Each corner of a crane bridge runs on one rail wheel, which turns together with its shaft between two bearings. Design the shaft. All positions count from the wheel's middle. The wheel's hub is 150 mm long with a 60 mm bore. On each side a loose spacer ring, 55.2 mm in bore, fills the gap from hub to bearing. The bearings are spherical roller bearings of 55 x 100 x 25, with their inner faces at 100 mm; closed covers leave room out to 133 mm. The wheel carries up to 50 kN, with up to 5 kN sideways at its 250 mm tread, and is not driven: the bridge is pulled along by other means. Greased and sealed, in a dusty hall. 48 a year.

As the wheel isn't driven, its only torque is rolling friction. A press fit holds that and the side push, so there is no keyway to weaken a shaft that bends at every turn. The middle seat is 60.08 mm, 0.08 mm over the bore, and as long as the hub.

From there both ends step down to 55.02 mm for the bearings. The steps fall at the hub's faces, where the spacers seat. The ends stop at 128 mm, 3 mm past the bearings and 5 mm short of the covers.

The weakest place is the step. Half the load, 25 kN, and 5 x 125 / 225 = 2.8 kN from the side push act 37.5 mm further out: 1.04 kN m on a 55 mm section is 64 N/mm², reversing. But a sharp inner corner can triple that to about 190 N/mm². C45 bears some 250 N/mm² at this size, so a sharp corner leaves a margin of only 1.3, where 1.5 is usual. Both corners therefore have a radius of 0.5 mm; the 0.5 mm chamfers in the spacers' bores clear it. The notch then counts about 2.3 times, or 147 N/mm², and C45 carries that without hardening, with a margin of 1.7.

The shaft is turned from bar and its seats are ground. It is symmetrical, so it goes in either way round. Chamfers of 1 mm lead the wheel and the bearings on.

The part in CadQuery (millimetres):

```python
"""Wheel shaft."""

import cadquery as cq

LEAD = 1
PRESS = 0.08
K6 = 0.02
STEP_RADIUS = 0.5  # in the steps' inner corners; the chamfers in the spacers' bores clear it
WHEEL_BORE = 60
WHEEL_HUB_W = 150
WHEEL_BEARING_BORE, WHEEL_BEARING_W, WHEEL_BEARING_X = 55, 25, 100  # 22211

HUB_END = WHEEL_HUB_W / 2
BEARING_END = WHEEL_BEARING_X + WHEEL_BEARING_W

seat = (
    cq.Workplane("XY")
    .cylinder(2 * HUB_END, (WHEEL_BORE + PRESS) / 2)
    .edges("%CIRCLE")
    .chamfer(LEAD)
)
piece = (
    cq.Workplane("XY")
    .cylinder(2 * (BEARING_END + 3), (WHEEL_BEARING_BORE + K6) / 2)
    .edges("%CIRCLE")
    .chamfer(LEAD)
    .union(seat)
)

corners = piece.edges(
    cq.selectors.BoxSelector((-1, -1, -HUB_END - LEAD), (1, 1, HUB_END + LEAD))
)
# the smallest circles there are the two inner corners
result = corners.edges(cq.selectors.RadiusNthSelector(0)).fillet(STEP_RADIUS)
```
